- Leads exhaust from a manifold round and through a small turbine wheel and back to the manifold. It also carries the turbocharger's bearing core.
- Datum: centre of the wheel's back face, z along the shaft towards the core.
- Wheel: 44 mm across and 7 mm wide at the rim, 35 mm at the outlet, 20 mm long towards -z.
- Core: 61.94 mm spigot that seats at z = 11; its clamped face lies at z = 17.2. Its oil inlet leaves towards -y, its drain towards -x.
- Manifold gasket face at x = -48.5. Feed, 26 mm, at (y, z) = (-40, -11); return, 35 mm, at (0, -47).
- M8 threads in the manifold at (-68, 1), (33, -41), (18, -75) and (-40, -59).
- Gas up to 820 °C, 3 bar.
- 40,000 a year.

The scroll, outlet elbow and flange are one sand casting in ductile iron. Feed and return then share one machined face and one gasket. Walls are 5 mm, 5.5 mm round the elbow, kept even for casting. Plain ductile iron is short of life at 820 °C; a silicon-molybdenum grade should replace it.

The scroll's round section shrinks from 13 to 4.5 mm radius over 315°, so the gas keeps its speed as it feeds inward. The elbow turns the outlet back to the flange on a 24 mm bend. The bore follows the wheel with a 0.4 mm gap.

The core sits in a 62 mm bore. The housing's face is at z = 17, so the core stands 0.2 mm proud and washers under four M6 bolts nip it. These bolts lie at 45° to the axes, clear of oil inlet and drain. Their holes are 11 mm deep, with 9.5 mm of thread for the 8.8 mm that the bolts reach in. Holes of 12.5 mm would end in drill points only 1.8 mm from the scroll, too little where a sand core can shift by 1 mm; these leave 3.3 mm of iron. With 1.5 mm below the thread, they need a bottoming tap. The flange is 10 mm thick with 9 mm holes.

CAD program (FreeCAD, mm):

```python
"""HP turbine housing."""

from math import acos, atan2, cos, degrees, hypot, radians, sin, sqrt, tan
import FreeCAD as App
import Part
from FreeCAD import Vector

IRON = 5
TIP_GAP = 0.4
DECK = 106  # height of the wheel's axis and of the return on the engine
RETURN_X = 98
RETURN_R = 17.5
HP_JOINT_Y = 88
HOT_GASKET = 0.5
HOT_FACE = 17
HOT_SEAT = 11

# The turbine wheel; the part's origin lies on its back, z runs to the compressor
HP_X, HP_Y = 145, 137
RIM = 22
EYE = 17.5
WIDTH = 7  # of the blades at the rim, from the back face
LENGTH = 20
BEND = 3  # radius of the housing's shroud line
THROAT = 13  # radius of the turbine scroll at its inlet

SPIGOT = RIM + 9
SCROLL_R, SCROLL_Z = RIM + 5 + THROAT, 2 - THROAT
NOSE_Z = -LENGTH - 2
RETURN_Z = RETURN_X - HP_X
RETURN_BEND = 24
JOINT_X = HP_JOINT_Y + HOT_GASKET - HP_Y

# The joint's plane is measured in the engine's x and height
HP_JOINT = App.Placement(
    Vector(JOINT_X, -DECK, -HP_X),
    App.Rotation(Vector(0, 0, 1), Vector(0, 1, 0), Vector(-1, 0, 0)),
)
JOINT_RIM = [(146, 38, 10), (HP_X + SCROLL_Z, DECK - SCROLL_R, 22), (104, 139, 10), (70, 124, 10), (86, 66, 10)]
JOINT_BOLTS = [(146, 38), (104, 139), (70, 124), (86, 66)]
JOINT_LOWER = 10


def polar(r, angle):
    return r * cos(radians(angle)), r * sin(radians(angle))


def belt(plane, circles):
    """The outline of a belt that runs anticlockwise round circles (x, y, r)."""
    following = circles[1:] + circles[:1]
    ways = [
        degrees(atan2(b[1] - a[1], b[0] - a[0]) - acos((a[2] - b[2]) / hypot(b[0] - a[0], b[1] - a[1])))
        for a, b in zip(circles, following)
    ]

    def on(circle, angle):
        x, y = polar(circle[2], angle)
        return plane.multVec(Vector(circle[0] + x, circle[1] + y, 0))

    edges = []
    for i, circle in enumerate(circles):
        start, end = ways[i - 1], ways[i]
        middle = start + (end - start) % 360 / 2
        edges.append(Part.Arc(on(circle, start), on(circle, middle), on(circle, end)).toShape())
        edges.append(Part.LineSegment(on(circle, end), on(following[i], end)).toShape())
    return Part.Wire(edges)


def turned(profile):
    """A profile of (r, z) turned about z."""
    points = [Vector(r, 0, z) for r, z in profile]
    face = Part.Face(Part.makePolygon(points + points[:1]))
    return face.revolve(Vector(0, 0, 0), Vector(0, 0, 1), 360)


def turbine_scroll(wall):
    """A snail of round section (radius, z, size) that narrows over 315 degrees."""
    big, small = (SCROLL_R, SCROLL_Z, THROAT), (RIM + 10, -3, 4.5)
    sections = []
    for i in range(15):
        r, z, size = (a + (b - a) * i / 14 for a, b in zip(big, small))
        circle = Part.Wire([Part.makeCircle(size + wall)])
        circle.Placement = (
            App.Placement(Vector(0, 0, 0), Vector(0, 0, 1), -90 + (315 + 2.4 * wall) * i / 14)
            * App.Placement(Vector(r, 0, z), Vector(1, 0, 0), 90)
            * App.Placement(Vector(0, 0, 0), Vector(0, 0, 1), 100)
        )
        sections.append(circle)
    return Part.makeLoft(sections, True, False, False, 8)


def exit_duct(r, end):
    """From the wheel's nose, round one bend and out along -x to `end`."""
    bend_z = RETURN_Z + RETURN_BEND
    nose = Part.makeCylinder(r, NOSE_Z - bend_z, Vector(0, 0, bend_z))
    section = Part.Face(Part.Wire([Part.makeCircle(r, Vector(0, 0, bend_z))]))
    bend = section.revolve(Vector(-RETURN_BEND, 0, bend_z), Vector(0, 1, 0), 90)
    tail = Part.makeCylinder(r, -RETURN_BEND - end, Vector(-RETURN_BEND, 0, RETURN_Z), Vector(-1, 0, 0))
    return nose.fuse(bend).fuse(tail)


def entry_duct(r, end):
    return Part.makeCylinder(r, -end, Vector(0, -SCROLL_R, SCROLL_Z), Vector(-1, 0, 0))


def turbine_body():
    snout = EYE + 8
    body = turned([
        (0, HOT_FACE), (SPIGOT + 4.5, HOT_FACE), (SPIGOT + 4.5, 5.5), (RIM + 15.5, 4.5), (RIM + 15.5, -WIDTH - 4),
        (snout, -WIDTH - 7), (snout, -LENGTH - 8), (0, -LENGTH - 8),
    ])
    bosses = [
        Part.makeCylinder(8, HOT_FACE, Vector(*polar(SPIGOT + 5, 45 + 90 * i), 0))
        for i in range(4)
    ]
    return body.multiFuse(bosses).removeSplitter().fuse(turbine_scroll(IRON))


def turbine_passages():
    nozzle = Part.makeCylinder(RIM + 10.5, WIDTH - 0.6, Vector(0, 0, 1.1 - WIDTH))
    return turbine_scroll(0).fuse(nozzle)


def turbine_bore():
    """The seat for the core and the shroud line round the wheel."""
    eye, width = EYE + TIP_GAP, WIDTH + TIP_GAP
    mid = BEND * (1 - sqrt(0.5))
    points = [
        Vector(eye, 0, -width - BEND),
        Vector(eye, 0, -LENGTH - 3.5),
        Vector(0, 0, -LENGTH - 3.5),
        Vector(0, 0, HOT_FACE + 1),
        Vector(SPIGOT, 0, HOT_FACE + 1),
        Vector(SPIGOT, 0, HOT_SEAT),
        Vector(RIM + 2, 0, HOT_SEAT),
        Vector(RIM + 2, 0, -width),
        Vector(eye + BEND, 0, -width),
    ]
    shroud = Part.Arc(points[-1], Vector(eye + mid, 0, -width - mid), points[0]).toShape()
    face = Part.Face(Part.Wire(Part.makePolygon(points).Edges + [shroud]))
    return face.revolve(Vector(0, 0, 0), Vector(0, 0, 1), 360)


def hp_turbine_skin():
    flange = Part.Face(belt(HP_JOINT, JOINT_RIM)).extrude(Vector(JOINT_LOWER, 0, 0))
    ducts = (
        exit_duct(RETURN_R + IRON, JOINT_X)
        .fuse(entry_duct(THROAT + IRON, JOINT_X))
        .fuse(flange)
        .removeSplitter()
    )
    return turbine_body().fuse(ducts)


def hp_turbine_core():
    return (
        turbine_passages()
        .fuse(exit_duct(RETURN_R - 0.5, JOINT_X - 14))
        .fuse(entry_duct(THROAT, JOINT_X - 14))
    )


result = hp_turbine_skin().cut(hp_turbine_core()).cut(turbine_bore())

# M6 clamp holes round the core's seat, kept short to leave 3.3 mm of iron over the scroll
core = (6 - 1) / 2
clamp_hole = turned([
    (0, 0), (3, 0), (3, -9.5), (core, -9.5), (core, -11), (0, -11 - core * tan(radians(20))),
])
for i in range(4):
    x, y = polar(SPIGOT + 5, 45 + 90 * i)
    result = result.cut(clamp_hole.translated(Vector(x, y, HOT_FACE)))

# M8 clearance holes in the joint
for x, y in JOINT_BOLTS:
    start = HP_JOINT.multVec(Vector(x, y, -JOINT_LOWER))
    result = result.cut(Part.makeCylinder(9 / 2, 2 * JOINT_LOWER, start, Vector(-1, 0, 0)))

Part.show(result)
```
